- Job: connect the plus ends of a battery's last 29 parallel cells to the bar that leads to the main fuse. 30,000 a year.
- Current: 42 A together, 1.45 A from each cell. If one cell shorts, the other 28 drive current into it; that path must open at about 30 A.
- A failing cell blows hot gas from its plus end, which must stay open.
- Measured from the group's centre, on the supporting nylon face: columns at x -17.5, 0 and 17.5 hold 10, 9 and 10 cells at 20.2 pitch. The steel ends lie 1.45 mm deep in 13 mm windows.
- Bar: copper, 20 wide, flush with the face, from x 40 on, centred on y -24; welded.
- Pegs of 3 mm at (11.7, 60.6) and (-11.7, -60.6).
- Sense lead of 0.6 mm, along x, centred at (-17.5, 103.8), 3 mm deep; welded.
- The next collector begins behind a rib at x -27.

Twenty-nine separate fuses would mean 29 more parts and twice as many joints. Cutting them in the collector itself costs only die work, so the part is 0.3 mm copper from a progressive die.

Over each cell is an 11.5 mm opening for gas. Inside it an arm 0.4 mm wide curls through 240° and slopes down to a 3 mm weld disc. The curl fits about 25 mm of length into the opening. Its 0.12 mm² carries 1.45 A at 12 A/mm² and should melt near 30 A; tests must confirm the figure.

The 51 × 197 mm body collects the current into a tail 42 mm wide, which laps 18 mm over the bar. At 12.6 mm² the tail runs at 3.3 A/mm².

Both ends have a round notch in the middle, so the 6 mm sense tag stands to one side, at x -17.5. Two 4 mm pilot holes go over the pegs.

The model, in build123d:

```python
"""Plus collector."""

from math import radians, tan
from build123d import *

SCREW_Y = 214
CELL_L = 65
CELL_PITCH, COLUMN_PITCH, GROUP_PITCH = 20.2, 17.5, 56
GROUP_X, GROUP_Y = [52 + k * GROUP_PITCH for k in range(6)], 116
GROUP = [(column * COLUMN_PITCH, (k - (count - 1) / 2) * CELL_PITCH)
         for column, count in ((-1, 10), (0, 9), (1, 10)) for k in range(count)]
CELL_ROOM = 65.7
LIP_T = 1.1
FOIL_T = 0.3
FOIL_Z = CELL_ROOM / 2 + LIP_T
PILOT_D = 4
PLUS_PEGS, MINUS_PEGS = ([(s * 2 * COLUMN_PITCH / 3, s * row * CELL_PITCH) for s in (1, -1)] for row in (3, 4))  # a collector laid face down does not fit
FOIL_SIZE, FOIL_R, FOIL_NOTCH_R = (51, 197), 2, 10.5
TAB_L, TAB_W, TAB_ANGLE, TAB_STEP = 8, 4.1, 45, FOIL_Z - CELL_L / 2  # tabs and arms are drawn with sharp bends
PLUS_WINDOW_D, DISC_D, DISC_X = 11.5, 3, 1
FUSIBLE_W, FUSIBLE_R, FUSIBLE_ARC, FUSIBLE_KNEE, FUSIBLE_ANGLE = 0.4, 4.6, 240, -3.6, 30  # 25 long: carries 1.5 A, melts at about 30 A
SENSE_W, SENSE_REACH, SENSE_DROP, SENSE_R = 6, 5, 6, 0.5
TAIL_W = 42
TAIL_TO = 390
PLUS_END = {"plus": [(0, 0)], "minus": [], "sense": ((-COLUMN_PITCH, FOIL_SIZE[1] / 2), 0)}
FUSE_PITCH = 61
PLUS_Y = -8
LINK_PITCH = 71
FUSE_OUT_Y = PLUS_Y - LINK_PITCH
FUSE_IN_Y = FUSE_OUT_Y - FUSE_PITCH
UP = (Align.CENTER, Align.CENTER, Align.MIN)


def cell_places(centres):
    return [(cx + x, cy + y) for cx, cy in centres for x, y in GROUP]


def peg_places(plus, minus):
    return [(cx + x, cy + y) for centres, pegs in ((plus, PLUS_PEGS), (minus, MINUS_PEGS)) for cx, cy in centres for x, y in pegs]


def bent_strip(width, reach, drop, t, r):
    """A strip that runs along y on z = 0 and turns down; reach and drop are outside sizes."""
    with BuildPart() as strip:
        with BuildSketch(Plane.YZ) as section:
            Polygon((0, 0), (reach - t, 0), (reach - t, t - drop), (reach, t - drop), (reach, t), (0, t), align=None)
            fillet(section.vertices().sort_by_distance((reach, t))[0], r + t)
            fillet(section.vertices().sort_by_distance((reach - t, 0))[0], r)
        extrude(amount=width / 2, both=True)
    return strip.part


def foil_plan(places, whole=None):
    """The foil over groups that lie side by side, with a round notch in the middle of each group's ends, except an end given as whole."""
    with BuildSketch() as plan:
        RectangleRounded(FOIL_SIZE[0] + max(places) - min(places), FOIL_SIZE[1], FOIL_R)
        with Locations([(x, s * (SCREW_Y - GROUP_Y)) for x in places for s in (1, -1) if (x, s) != whole]):
            Circle(FOIL_NOTCH_R, mode=Mode.SUBTRACT)
    return plan.sketch


def plus_window():
    """The opening over a cell's vent, round which the fusible arm curls."""
    curl = CenterArc((0, 0), FUSIBLE_R, 180 - FUSIBLE_ARC, FUSIBLE_ARC)
    with BuildSketch() as window:
        Circle(PLUS_WINDOW_D / 2)
        SlotArc(curl, FUSIBLE_W, mode=Mode.SUBTRACT)
        with PolarLocations(FUSIBLE_R, 1, 180 - FUSIBLE_ARC):
            Rectangle(FUSIBLE_R, FUSIBLE_W, align=(Align.MIN, Align.CENTER), mode=Mode.SUBTRACT)
    return window.sketch


def joggle(root, tip, angle, width):
    """A strip of the foil that slopes down from x = root to the cell's end, and lies on it as far as x = tip."""
    knee, foot = FOIL_T / 2 * tan(radians(angle / 2)), root + TAB_STEP / tan(radians(angle))
    with BuildPart() as strip:
        with BuildSketch(Plane.XZ):
            Polygon((root - 1, FOIL_T), (root - 1, 0), (root - knee, 0), (foot - knee, -TAB_STEP), (tip, -TAB_STEP),
                    (tip, FOIL_T - TAB_STEP), (foot + knee, FOIL_T - TAB_STEP), (root + knee, FOIL_T), align=None)
        extrude(amount=width / 2, both=True)
    return strip.part


def collector(plan, plus, minus, sense):
    """Foil with a weld disc on a fusible arm at each plus end, a wide tab at each minus end, and a sense tag."""
    window = plus_window()
    with BuildPart() as foil:
        with BuildSketch():
            add(plan)
            if plus:
                with Locations(cell_places(plus)):
                    add(window, mode=Mode.SUBTRACT)
            if minus:
                with Locations(cell_places(minus)):
                    Rectangle(TAB_L, TAB_W, mode=Mode.SUBTRACT)
            with Locations(peg_places(plus, minus)):
                Circle(PILOT_D / 2, mode=Mode.SUBTRACT)
        extrude(amount=FOIL_T)
        if plus:
            with Locations(cell_places(plus)):
                add(joggle(FUSIBLE_KNEE, DISC_X, FUSIBLE_ANGLE, FUSIBLE_W))
                with Locations((DISC_X, 0, -TAB_STEP)):
                    Cylinder(DISC_D / 2, FOIL_T, align=UP)
        if minus:
            with Locations(cell_places(minus)):
                add(joggle(-TAB_L / 2, TAB_L / 2 - TAB_STEP * tan(radians(TAB_ANGLE / 2)), TAB_ANGLE, TAB_W))
        with Locations(Location(*sense)):
            add(bent_strip(SENSE_W, SENSE_REACH, SENSE_DROP, FOIL_T, SENSE_R))
    return foil.part


def end_plan(tail_y, whole=None):
    with BuildSketch() as plan:
        add(foil_plan([0], whole))
        with Locations((COLUMN_PITCH, tail_y)):
            RectangleRounded(TAIL_TO - GROUP_X[-1] - COLUMN_PITCH, TAIL_W, FOIL_R, align=(Align.MIN, Align.CENTER))
    return plan.sketch


result = collector(end_plan(FUSE_IN_Y + GROUP_Y), **PLUS_END)
```
